Design the block that takes the push from two links and passes it to an M6 screw. Tool shut, x rearward from the jaws, z up:

- It slides 11.1 mm back and forth in a steel channel: floor at z 4.1, ending at x 110.5; walls 18.8 mm apart; inside bends 2.4 mm.
- The screw's axis is at z 15.5. A locknut bears on the block's front face at x 55.5. The screw needs up to 10 mm of thread. Screwed right in, it passes through the block and ends at x 77.5.
- The links have 7 mm holes, centred at x 60.5, z 15.5. They are 2.5 mm thick, with inner faces 13.3 mm apart.
- Two fixed 3.5 mm cross pins, at x 78.4 and 90, z 9.7, are there to keep it down. The front one must stop it when fully back.

Worst push: 3 kN, 1.55 kN in each link, sloping 14 degrees down. Greased. 50,000 a year.

Almost everything here is one side outline, so the block is pressed on its side from steel powder and sintered, then tapped, toughened and blackened.

A head 10 mm long holds the M6 thread. Its trunnions, 6.85 mm thick, lie on the screw's axis, so the push doesn't tip the block. At their roots the bending stress is 1550 x 1.8 / 31.6 = 88 MPa, and a 0.5 mm radius eases the corner.

Behind the head a tail 3.6 mm thick runs to x 98.5. It passes under both cross pins with 0.25 mm of play, which limits lifting. Fully back, the head meets the front pin and the tail still ends on the floor.

The body is 12.2 mm wide and sits on the flat floor between the bends. Only the trunnions' ends and two lands at the tail's end reach out to 18.5 mm; they guide it between the walls, with 0.15 mm a side at the trunnions and 0.1 mm at the lands, whose lower edges meet the bends first.

CAD program (CadQuery, mm):

```python
"""Slider."""

from math import cos, radians, sin, sqrt
import cadquery as cq

AXIS_Z = 15.5                                       # the screw's axis
PIVOT = (110.5, 22)
LINK_PIN, LINK_L = (93.5, 23.7), 34
TRUNNION_HOLE = 7
LOOSE_PLAY = 0.15
SHEET = 1.6


def trunnion_x(angle):
    """Where the slider's trunnions stand with the lever raised by that angle."""
    x, z, a = LINK_PIN[0] - PIVOT[0], LINK_PIN[1] - PIVOT[1], radians(angle)
    crank_x, crank_z = x * cos(a) + z * sin(a), z * cos(a) - x * sin(a)
    return PIVOT[0] + crank_x - sqrt(LINK_L**2 - (PIVOT[1] + crank_z - AXIS_Z) ** 2)


TRUNNION = (trunnion_x(0), AXIS_Z)
FRAME_W = 22
FRAME_Z = 2.5
CHANNEL_W, FLOOR_Z = FRAME_W - 2 * SHEET, FRAME_Z + SHEET
GRIP_W = 27
LINK_Y = 6.65
SLIDER_W, SLIDER_FRONT, SLIDER_HEAD, SLIDER_TOP, SLIDER_REAR, TAIL_TOP = 12.2, 55.5, 10, 21.3, 98.5, 7.7
SLIDER_OUTLINE = [(SLIDER_FRONT, FLOOR_Z, 1), (SLIDER_REAR, FLOOR_Z, 0.8), (SLIDER_REAR, TAIL_TOP, 0.8), (SLIDER_FRONT + SLIDER_HEAD, TAIL_TOP, 1),
                  (SLIDER_FRONT + SLIDER_HEAD, SLIDER_TOP, 2), (SLIDER_FRONT + 2, SLIDER_TOP, 0.8), (SLIDER_FRONT, SLIDER_TOP - 1.3, 0.8)]
TRUNNION_D, TRUNNION_ROOT, LANDS_W = TRUNNION_HOLE - LOOSE_PLAY, 0.5, CHANNEL_W - 2 * LOOSE_PLAY
LAND = [(SLIDER_REAR - 8, 6, 0.5), (SLIDER_REAR, 6), (SLIDER_REAR, TAIL_TOP + 1), (SLIDER_REAR - 8, TAIL_TOP + 1)]
THREAD_D = 6


def prism(corners, width=2 * GRIP_W):
    """A prism across the slider through corners, rounded where they carry a radius."""
    solid = cq.Workplane("XZ").polyline([corner[:2] for corner in corners]).close().extrude(width / 2, both=True)
    for x, z, *radius in corners:
        if radius:
            solid = solid.edges(cq.selectors.NearestToPointSelector((x, 0, z))).fillet(radius[0])
    return solid


def slider_blank():
    trunnions = cq.Workplane("XZ").center(*TRUNNION).circle(TRUNNION_D / 2).extrude(LANDS_W / 2, both=True)
    return (
        prism(SLIDER_OUTLINE, SLIDER_W)
        .union(prism(SLIDER_OUTLINE, LANDS_W).intersect(prism(LAND)))
        .union(trunnions)
        .edges("%CIRCLE")
        .filter(lambda e: abs(e.radius() - TRUNNION_D / 2) < 0.01 and abs(e.Center().y) < LINK_Y)
        .fillet(TRUNNION_ROOT)
    )


thread = cq.Workplane("YZ", origin=(SLIDER_FRONT, 0, AXIS_Z)).circle(THREAD_D / 2).extrude(SLIDER_HEAD)

result = slider_blank().cut(thread)
```
